Each driven wheel of a small parcel robot turns on its own short axle. This part holds the axle and its gearmotor on the robot's base plate. Datum: the gearmotor's mounting face on the wheel's axis, with lengths toward the wheel.

- Gearmotor: face 42 mm square, pilot 28 mm across and 2 mm high, four M4 threads on a 34 mm square.
- Axle: two 12 x 28 x 8 mm ball bearings at 20 to 28 and 32 to 40 mm, held both ways. A 22 mm coupling turns between gearmotor and bearings.
- Base plate: top 22 mm below the axis. At 12 mm it has holes for M5 screws from beneath, 28 and 48 mm to each side, and 4 mm dowels standing 6 mm proud at 38 mm.
- Wheel: hollow, 58 mm inside from 30 mm on, closed at 44 mm.
- Load at 42.5 mm: 175 N upward, 75 N sideways at the tread 40 mm below the axis, 1.2 N m of torque.
- 5,000 a year.

Gearmotor and axle must share one line, and 5,000 a year justify a die. The housing is cast in A380, with a die that opens along the axle, so flange, nose and feet all taper that way by 1.2 to 2°.

Pilot and bearings are both 28 mm, so a single bore turned in one chucking serves both. It ends in a shoulder at 40 mm. A groove for a circlip just before 20 mm holds the outer rings against that shoulder.

The nose is 36 mm across at its end, which lies at 43 mm. It fits inside the hollow wheel and stops 1 mm short of its web. At its root the wheel's load gives (175 x 36.5 + 75 x 40) / 3,570 = 2.6 MPa, so strength doesn't set the wall.

Two feet, 6.5 mm thick, reach 54 mm to each side. They take the M5 threads, and 4.1 mm holes for the dowels. The sole is milled after casting.

CAD program (build123d, mm):

```python
"""Drive housing."""

import math
from build123d import *

WALL = 3
SKIRT_Z = 11
TYRE_D = 80
AXLE_Z = TYRE_D / 2
BEARING_D = 28
BEARING_W = 8
BEARING_Z = 20
SPACER_L = 4
BEARING_END = BEARING_Z + 2 * BEARING_W + SPACER_L
FLANGE_T, NOSE_D, NOSE_L, NOSE_BORE = 6, 36, 43, 24
CIRCLIP_D, CIRCLIP_SLOT = 29.4, 1.3  # DIN 472 groove
FOOT_X, FOOT_L, FOOT_T, FOOT_HOLE_Z, FOOT_SCREWS, FOOT_DOWEL, DOWEL_SLIP = (22, 54), 21, 6.5, 12, (28, 48), 38, 4.1
MOTOR_D = 42
MOTOR_PITCH = 34
PLATE_Z = SKIRT_Z + WALL
PLATE_T = 4
DECK = PLATE_Z + PLATE_T
CLEAR = {3: 3.4, 4: 4.5, 5: 5.5}
Y = Vector(0, 1, 0)
UP = (Align.CENTER, Align.CENTER, Align.MIN)
SIDES = (-1, 1)


def tan(degrees):
    return math.tan(math.radians(degrees))


def four(x, y, centre=(0, 0)):
    return [(centre[0] + i * x, centre[1] + j * y) for i in SIDES for j in SIDES]


MOTOR_SCREWS = four(MOTOR_PITCH / 2, MOTOR_PITCH / 2)


def patch(xs, ys, radius=0, z=0):
    """A rectangle between two x and two y."""
    with BuildSketch(Plane.XY.offset(z)) as sketch:
        with Locations((sum(xs) / 2, sum(ys) / 2)):
            Rectangle(abs(xs[1] - xs[0]), abs(ys[1] - ys[0]))
        if radius:
            fillet(sketch.vertices(), radius)
    return sketch.sketch


def block(xs, ys, zs, draft=0, radius=0):
    """A block that narrows by its draft from the first z to the second."""
    lean = abs(zs[1] - zs[0]) * tan(draft)
    with BuildPart() as body:
        if draft:
            loft([patch(xs, ys, radius, zs[0]), patch((min(xs) + lean, max(xs) - lean), (min(ys) + lean, max(ys) - lean), radius and radius - lean, zs[1])], ruled=True)
        else:
            extrude(patch(xs, ys, radius, zs[0]), amount=zs[1] - zs[0])
    return body.part


def pegs(places, d, zs, draft=0):
    """Round bosses or cores, d across at the first z, that narrow toward the second."""
    with BuildPart() as body:
        with Locations(*[Plane((x, y, zs[0]), z_dir=(0, 0, zs[1] - zs[0])) for x, y in places]):
            high = abs(zs[1] - zs[0])
            if draft:
                Cone(d / 2, d / 2 - high * tan(draft), high, align=UP)
            else:
                Cylinder(d / 2, high, align=UP)
    return body.part


def turned(*points):
    """A round piece from its half section (diameter, z)."""
    with BuildPart() as piece:
        with BuildSketch(Plane.XZ):
            Polygon(*[(d / 2, z) for d, z in points], align=None)
        revolve(axis=Axis.Z)
    return piece.part


def housing_casting(stock=0.6):
    """The drive housing as it leaves the die, which opens along the axle."""
    sole, half = DECK - AXLE_Z, MOTOR_D / 2 + 1
    with BuildPart() as casting:
        with BuildSketch(Plane.XY.offset(-stock)):
            right = [(FOOT_X[1], sole - stock - 0.4), (FOOT_X[1], sole + FOOT_T + 3), (half, half)]
            Polygon(*right, *[(-x, y) for x, y in reversed(right)], align=None)
            fillet(vertices().filter_by(lambda v: v.Y > sole), 3)
        extrude(amount=FLANGE_T + stock, taper=2)
        add(pegs([(0, 0)], NOSE_D, (NOSE_L, FLANGE_T), -1.2))
        fillet([e for e in casting.edges().filter_by(GeomType.CIRCLE) if abs(e.center().Z - FLANGE_T) < 0.01 and e.radius > NOSE_D / 2], 1.2)
        for s in SIDES:
            add(block((s * FOOT_X[0], s * (FOOT_X[1] - 0.6)), (sole - stock, sole + FOOT_T), (FLANGE_T, FOOT_L), 1.5, 1))
            with BuildSketch(Plane.YZ.offset(s * (FOOT_X[0] + 1))):  # root radius
                add(patch((sole + FOOT_T - 0.5, sole + FOOT_T + 1), (FLANGE_T, FLANGE_T + 1)))
                with Locations((sole + FOOT_T + 1, FLANGE_T + 1)):
                    Circle(1, mode=Mode.SUBTRACT)
            extrude(amount=s * (FOOT_X[1] - FOOT_X[0] - 2.6))
        add(turned((0, -1), (BEARING_D - 0.6, -1), (BEARING_D - 2.4, BEARING_END - 0.4), (NOSE_BORE - 1, BEARING_END - 0.4), (NOSE_BORE - 1.4, NOSE_L), (0, NOSE_L)), mode=Mode.SUBTRACT)
    return casting.part


sole, groove = DECK - AXLE_Z, BEARING_Z - CIRCLIP_SLOT
with BuildPart() as housing:
    add(housing_casting())
    split(bisect_by=Plane.XY)
    split(bisect_by=Plane((0, sole, 0), z_dir=Y))
    add(turned((0, 0), (BEARING_D + 1, 0), (BEARING_D, 0.5), (BEARING_D, groove), (CIRCLIP_D, groove), (CIRCLIP_D, BEARING_Z), (BEARING_D, BEARING_Z), (BEARING_D, BEARING_END), (NOSE_BORE, BEARING_END), (NOSE_BORE, NOSE_L), (0, NOSE_L)), mode=Mode.SUBTRACT)
    with Locations(*MOTOR_SCREWS):
        Hole(CLEAR[4] / 2, FLANGE_T)
    for s in SIDES:
        for x, d in ((FOOT_SCREWS[0], 5), (FOOT_SCREWS[1], 5), (FOOT_DOWEL, DOWEL_SLIP)):
            with Locations(Plane((s * x, sole, FOOT_HOLE_Z), z_dir=Y)):
                Cylinder(d / 2, FOOT_T, align=UP, mode=Mode.SUBTRACT)

result = housing.part
```
